Each of a drone's four rotor arms plugs into a boom by hand, and this part is the arm's end; 480 are needed a year. The boom's socket has a 20 mm bore, and its mouth is the datum. The arm is a carbon tube, 22 mm outside and 20 mm inside. A screwed collar with a 22.4 mm hole presses a shoulder on this part against the mouth, with room for 27.4 mm inside it. An electrical plug, 13.9 mm in diameter, sits in the inner end, its flange 40 mm deep. At 13 mm depth a 3 mm key pin sets the arm upright, and a second pin at 100, 140, 200 or 240° from it tells the four arms apart. The tube has a pin hole underneath, 270° from the key and 32 mm outside the mouth. Rotor thrust peaks at 65 N, 337 mm out.

The worst moment is 65 × 0.337 = 22 N m. I turn the part from 6061-T6, because the fit in the socket must be close and is used at every rigging.

The inner shank is 19.95 mm in diameter and 40 mm long, bored 14 mm for the plug and its leads. It presses on the socket with about 6 × 22,000 / (20 × 40²) = 4 N/mm². A flange of 25 × 3 mm takes the collar's clamping. The outer shank is 19.8 mm, which leaves 0.1 mm of glue in the carbon tube over 40 mm.

The key's hole and all four holes for the second pin are reamed in every spigot, so one part serves four arms and only the second pin's place differs. Even if the full moment reached that row, the stress would be about 50 N/mm² before the holes' own peaks. Anodising and the glue keep the aluminium off the carbon.

The model, in FreeCAD:

```python
"""Arm spigot. Its anodising and a full glue line keep it from the carbon of the arm."""

import math

import FreeCAD as App
import Part
from FreeCAD import Vector

SEAM = 0.1
SOCKET_BORE = 20
KEY_D = 3
KEY_AT = 13
CODES = (200, 140, 240, 100)  # a second pin, so far round from the key, fits each arm to its own socket only
SPIGOT_PIN = 32
ARM_ID = 20
SPIGOT_L = 40
SPIGOT_ID = 14
FLANGE_D = 25
FLANGE_T = 3


def half_section(points):
    """A profile (radius, z) to revolve about Z."""
    corners = [Vector(r, 0, z) for r, z in points]
    return Part.Face(Part.makePolygon(corners + corners[:1]))


KEY_HOLE = KEY_D - 0.02
SPIGOT_R, SPIGOT_GLUE_R = SOCKET_BORE / 2 - 0.025, ARM_ID / 2 - SEAM
SPIGOT_HOLES = [*((angle, -KEY_AT) for angle in (0, *CODES)), (270, SPIGOT_PIN)]

end = FLANGE_T + SPIGOT_L
spigot = half_section([
    (SPIGOT_ID / 2, -SPIGOT_L),
    (SPIGOT_R - 1, -SPIGOT_L),
    (SPIGOT_R, 1 - SPIGOT_L),
    (SPIGOT_R, 0),
    (FLANGE_D / 2, 0),
    (FLANGE_D / 2, FLANGE_T),
    (SPIGOT_GLUE_R, FLANGE_T),
    (SPIGOT_GLUE_R, end - 1),
    (SPIGOT_GLUE_R - 1, end),
    (SPIGOT_ID / 2, end),
]).revolve(Vector(0, 0, 0), Vector(0, 0, 1), 360)

for angle, z in SPIGOT_HOLES:
    direction = Vector(math.cos(math.radians(angle)), math.sin(math.radians(angle)), 0)
    spigot = spigot.cut(Part.makeCylinder(KEY_HOLE / 2, FLANGE_D, Vector(0, 0, z), direction))

result = spigot
Part.show(result)
```
